- Front cover of a robot's lower leg; it keeps hands and dirt off two drives. The same piece must fit both legs.
- Datum: knee axis, with depths measured down the leg.
- Rear cover: meets this one on a plane 10 mm behind the datum. Four 2.9 × 13 mm tapping screws come through it from behind, at x ±47, 77 mm down, and x ±21, 275 mm down. Round each is a spigot 6 mm across and 1.5 mm high.
- On the +x side, from 150 to 234 mm down, the rear cover has an inner wall whose outer face is at x 37.5. The gap beside it must be closed.
- Kneecap: bonded on above; its lower edge is 17 mm down at the sides and dips to 76 mm in the middle.
- Inside: the frame reaches 37.5 mm forward and the drives' cranks reach x ±37.
- Foot: it turns about the ankle, 361 mm down, and tips 39° and rolls 15° each way. This cover's lower end must move freely in the shoe's opening, which spans x ±36, from 52 mm in front of the datum to 45 mm behind it.
- Room: x ±80, and down to 375 mm.
- Load: knocks and hand pressure. Quantity: 60 a year.

A curved shell with bosses inside, needed sixty times a year, suits powder printing in PA12: no mould, and no supports to cut out of the hollow. It is painted, with bonding faces masked.

The wall is 2.7 mm. The outside swells to 122 mm wide round the upper drive and narrows towards the ankle. Shallow facets, 1.3 mm deep, run down both flanks and leave about 1.4 mm there.

All four screws arrive from behind, so the front shows none. Each boss is 9 mm across, with a 2.3 mm pilot hole and a shallow seat for the spigot, which lines up the two covers before the screws bite.

A 2 mm thick ledge on the +x side reaches in to x 38.2 and closes the gap beside the inner wall, with 0.7 mm to spare. The top edge follows the kneecap. The lower edge has an arched opening, about 53 mm wide at the bottom.

CAD program (CadQuery, mm):

```python
"""Shin."""

import math
from itertools import accumulate
import cadquery as cq

TAPPING_PILOT = 2.3
TAPPING_LONG = 13
PLAY = 0.25
THIN = 2.5
BOSS_D = 9
BOSS_FLOOR = 3
SPIGOT = (6, 1.5)
SHANK_ROWS = [(-366, 34, -36, 24, 2.8, 0, 2.8), (-320, 34, -35, 26, 2.8, 0, 2.8), (-260, 39, -39, 35, 2.8, 0, 2.8), (-195, 51, -47, 56, 2.8, 0, 3),
              (-145, 58, -51, 63, 2.7, 0, 3.3), (-112, 61, -54, 53, 2.7, 0, 3.6), (-75, 61, -56, 34.5, 2.7, 0, 3.3), (-35, 56, -54, 40, 3, 0, 2.8), (0, 50.5, -52, 52, 3.2, 0, 3.2)]
KNEE_R, KNEE_DISC, KNEE_FOLD = 52, 30, 24  # the backs of thigh and calf lie inside this angle from the knee
KNEECAP = [(70, 60, 0), (70, -17, 0), (44, -17, 8), (33, -76, 26)]
SHIN_ARCH = [(24, -343, 14), (27, -370, 0)]
SHIN_FACET = [(16, -108, 0), (-8, -126, 20), (-35, -148, 18), (-29, -215, 200), (-22, -330, 6), (16, -330, 0)]
SHIN_SPLIT = 10
CALF_SLOT = (30, -150)
CALF_SHIELD = (35.5, 37.5, -234)
POSTS = [(-47, -77), (47, -77), (-21, -275), (21, -275)]
FAR = 200


def outline(work, corners):
    """A closed wire on the workplane through corners (x, y, radius)."""
    points = [cq.Vector(x, y) for x, y, _ in corners]
    for k, (point, (_, _, radius)) in enumerate(zip(points, corners)):
        back, on = (points[k - 1] - point).normalized(), (points[(k + 1) % len(points)] - point).normalized()
        half = back.getAngle(on) / 2
        run = radius / math.tan(half)
        start = point + back * run
        work = work.lineTo(start.x, start.y) if k else work.moveTo(start.x, start.y)
        if radius:
            middle = point + (back + on).normalized() * (radius / math.sin(half) - radius)
            end = point + on * run
            work = work.threePointArc((middle.x, middle.y), (end.x, end.y))
    return work.close()


def both_sides(half):
    """The corners of a symmetric outline, from those of its +x half."""
    return [*half, *((-x, *rest) for x, *rest in reversed(half) if x)]


def polar(radius, angle):
    """A point at that angle from straight down, toward +x."""
    return radius * math.sin(math.radians(angle)), -radius * math.cos(math.radians(angle))


def section(z, half, front, back, n_front, shift, n_back):
    """A closed curve at height z, widest at y = 0."""
    points = []
    for k in range(24):
        c, s = -math.sin(k * math.pi / 12), math.cos(k * math.pi / 12)
        n = n_back if s > 0 else n_front
        reach = (abs(c) ** n + abs(s) ** n) ** (-1 / n)
        points.append(cq.Vector(shift + half * reach * c, (back if s > 0 else -front) * reach * s, z))
    return cq.Wire.assembleEdges([cq.Edge.makeSpline(points, periodic=True, parameters=list(range(25)))])


def evenly(rows):
    """Rows at even steps, on curves that pass through the given ones and never overshoot them."""
    steps = [math.hypot(b[0] - a[0], max(abs(v - u) for u, v in zip(a[1:4], b[1:4]))) for a, b in zip(rows, rows[1:])]
    rates = [[(v - u) / h for u, v in zip(a, b)] for a, b, h in zip(rows, rows[1:], steps)]
    slopes = [rates[0], *([2 * p * q / (p + q) if p * q > 0 else 0 for p, q in zip(a, b)] for a, b in zip(rates, rates[1:])), rates[-1]]
    marks, count, out = [0, *accumulate(steps)], min(max(round(sum(steps) / 12), 12), 24), []
    for i in range(count):
        run = i * marks[-1] / (count - 1)
        k = max(j for j in range(len(steps)) if marks[j] <= run)
        t, h = (run - marks[k]) / steps[k], steps[k]
        out.append([(1 + 2 * t) * (1 - t) ** 2 * a + t * (1 - t) ** 2 * h * p + t * t * (3 - 2 * t) * b + t * t * (t - 1) * h * q
                    for a, b, p, q in zip(rows[k], rows[k + 1], slopes[k], slopes[k + 1])])
    return out


def crowned(rows, height, n):
    """Rows closed by a barrel of that height that stays full across x."""
    z, half, front, back, *rest = rows[-1]
    extra = []
    for angle in map(math.radians, (15, 30, 45, 58, 70, 82)):
        slim, full = math.cos(angle), (1 - math.sin(angle) ** n) ** (1 / n)
        extra.append((z + height * math.sin(angle), half * full, front * slim, back * slim, *rest))
    return [*rows, *extra]


def lofted(rows, wall=0):
    """The smooth solid through rows; with a wall, the room inside it, which runs past the low end."""
    rows = evenly(rows)
    if wall:
        inner = []
        for k, row in enumerate(rows):
            a, b = rows[max(k - 1, 0)], rows[min(k + 1, len(rows) - 1)]
            leans = [math.atan2(abs(b[i]) - abs(a[i]), b[0] - a[0]) for i in (1, 2, 3)]
            rise = wall * sum(map(math.sin, leans)) / 3
            sides = [math.copysign(abs(row[i]) - (wall - rise * math.sin(lean)) / math.cos(lean), row[i]) for i, lean in zip((1, 2, 3), leans)]
            inner.append([row[0] + rise, *sides, *row[4:]])
        share = (rows[0][0] - 1 - inner[1][0]) / (inner[0][0] - inner[1][0])
        inner[0] = [a + (b - a) * share for a, b in zip(inner[1], inner[0])]
        rows = inner
    return cq.Workplane(obj=cq.Solid.makeLoft([section(*row) for row in rows]))


def shank(wall=0):
    return lofted(crowned(SHANK_ROWS, KNEE_R - 0.5, 2.6), wall)


# the outer body less the room, with the bosses for its screws left standing
outer = shank()
bosses = cq.Workplane("XZ", origin=(0, FAR, 0)).pushPoints(POSTS).circle(BOSS_D / 2).extrude(2 * FAR)
piece = outer.cut(shank(THIN + 0.2).cut(bosses))

# open above and behind the knee, outside two discs, for the thigh to fold into
fold = polar(60, KNEE_FOLD)
side = cq.Workplane("YZ", origin=(-FAR, 0, 0))
gap = (
    side.polyline([(0, 0), fold, (fold[0] - 3, -72), (FAR, -72), (FAR, FAR), polar(FAR, -143)])
    .close()
    .extrude(2 * FAR)
    .cut(side.circle(KNEE_DISC).extrude(2 * FAR))
)
piece = piece.cut(gap)

# the front half, with its screw holes and spigot seats
piece = piece.cut(cq.Workplane(origin=(-FAR, SHIN_SPLIT, -2 * FAR)).box(2 * FAR, FAR, 3 * FAR, centered=False))
seats = cq.Workplane("XZ", origin=(0, SHIN_SPLIT, 0)).pushPoints(POSTS)
piece = piece.cut(seats.circle(TAPPING_PILOT / 2).extrude(TAPPING_LONG - BOSS_FLOOR + 1.5))
piece = piece.cut(seats.circle((SPIGOT[0] + PLAY) / 2).extrude(SPIGOT[1] + PLAY))

# closes the gap beside the calf's shield
strip = cq.Workplane(origin=(CALF_SHIELD[1] + 0.7, SHIN_SPLIT - 2, CALF_SHIELD[2])).box(
    FAR, 2, CALF_SLOT[1] - CALF_SHIELD[2], centered=False
)
piece = piece.union(shank(1).intersect(strip))

# windows for the kneecap and the arch over the foot
piece = piece.cut(outline(cq.Workplane("XZ", origin=(0, FAR, 0)), both_sides(KNEECAP)).extrude(2 * FAR))
piece = piece.cut(outline(cq.Workplane("XZ"), both_sides(SHIN_ARCH)).extrude(FAR))

# shallow facets on both sides
for s in (-1, 1):
    region = outline(cq.Workplane("YZ", origin=(s * 14, 0, 0)), SHIN_FACET).extrude(s * (FAR - 14))
    piece = piece.cut(region.cut(outer.translate((-s * 1.3, 0, 0))))

result = piece
```
